If someone trips over the mains cord of our bench-top gantry, the pull must not reach the terminals. Design a strain relief for the back of the beam. It should consist of two identical pieces, so that only one drawing is needed: 40 pieces a year.

The cord is round, 6.5 mm thick, with a soft sheath, and runs upright. The beam's back is flat and 30 mm high, with a level slot 8.2 mm wide along its middle. M4 nuts in the slot can stand anywhere. The cord crosses the slot midway between them. Screws are M4 x 20 with 1 mm washers, 12 mm across.

The cord must not be cut or kinked where it enters, and it should hold a pull of 60 N without slipping. Everything is indoors and dry.

Two halves that close on each other, each with half a groove, satisfy the wish for a single piece. A smooth groove would rely on friction alone. Two ribs, 7 mm apart and 1.6 wide, narrow the 6.5 mm groove to 5.3, so they bite 0.6 mm into the sheath from every side. Because the halves meet face to face, tightening the screws further cannot crush the cord. Whether 60 N holds is to be tested.

Both mouths flare by 1 mm, so that the cord bends over no sharp edge.

Each half measures 34 x 18 x 6 mm, which leaves 2.75 mm under the groove. Screws stand 20 mm apart, with 4.5 mm of material between hole and groove. Through two halves and a washer, 7 mm of an M4 x 20 remains for the slot nut.

Ribs inside a round groove print easily in nylon powder, groove up. PA12 is tough and insulates.

CAD program (CadQuery, mm):

```python
"""Cord clamp. One half; the two close on each other at z = 0, and their ribs bite 0.6 into the cord's sheath. The cord runs along y; the rear half's underside, z = -6, lies on the beam's back."""

import cadquery as cq

EDGE = 1  # flare of the groove's mouths
HOUSING_R = 2
CORD_D = 6.5
CORD_CLAMP = (34, 18, 6)
CORD_CLAMP_SCREWS = 20
CORD_RIB_D, CORD_RIB_W, CORD_RIB_PITCH = 5.3, 1.6, 7
CLEAR = {3: 3.4, 4: 4.5, 5: 5.5, 6: 6.6, 8: 8.5}

clamp = (
    cq.Workplane("XY")
    .rect(*CORD_CLAMP[:2])
    .extrude(-CORD_CLAMP[2])
    .edges("|Z")
    .fillet(HOUSING_R)
    .faces(">Z")
    .workplane(origin=(0, 0, 0))
    .rarray(CORD_CLAMP_SCREWS, 1, 2, 1)
    .hole(CLEAR[4])
)

groove = (
    cq.Workplane("XY")
    .polyline(
        [
            (0, 0),
            (CORD_D / 2, 0),
            (CORD_D / 2, (CORD_RIB_PITCH - CORD_RIB_W) / 2),
            (CORD_RIB_D / 2, (CORD_RIB_PITCH - CORD_RIB_W) / 2),
            (CORD_RIB_D / 2, (CORD_RIB_PITCH + CORD_RIB_W) / 2),
            (CORD_D / 2, (CORD_RIB_PITCH + CORD_RIB_W) / 2),
            (CORD_D / 2, CORD_CLAMP[1] / 2 - EDGE),
            (CORD_D / 2 + EDGE, CORD_CLAMP[1] / 2),  # flared mouths
            (0, CORD_CLAMP[1] / 2),
        ]
    )
    .close()
    .revolve(360, (0, 0, 0), (0, 1, 0))
    .mirror("XZ", union=True)
)

result = clamp.cut(groove)
```
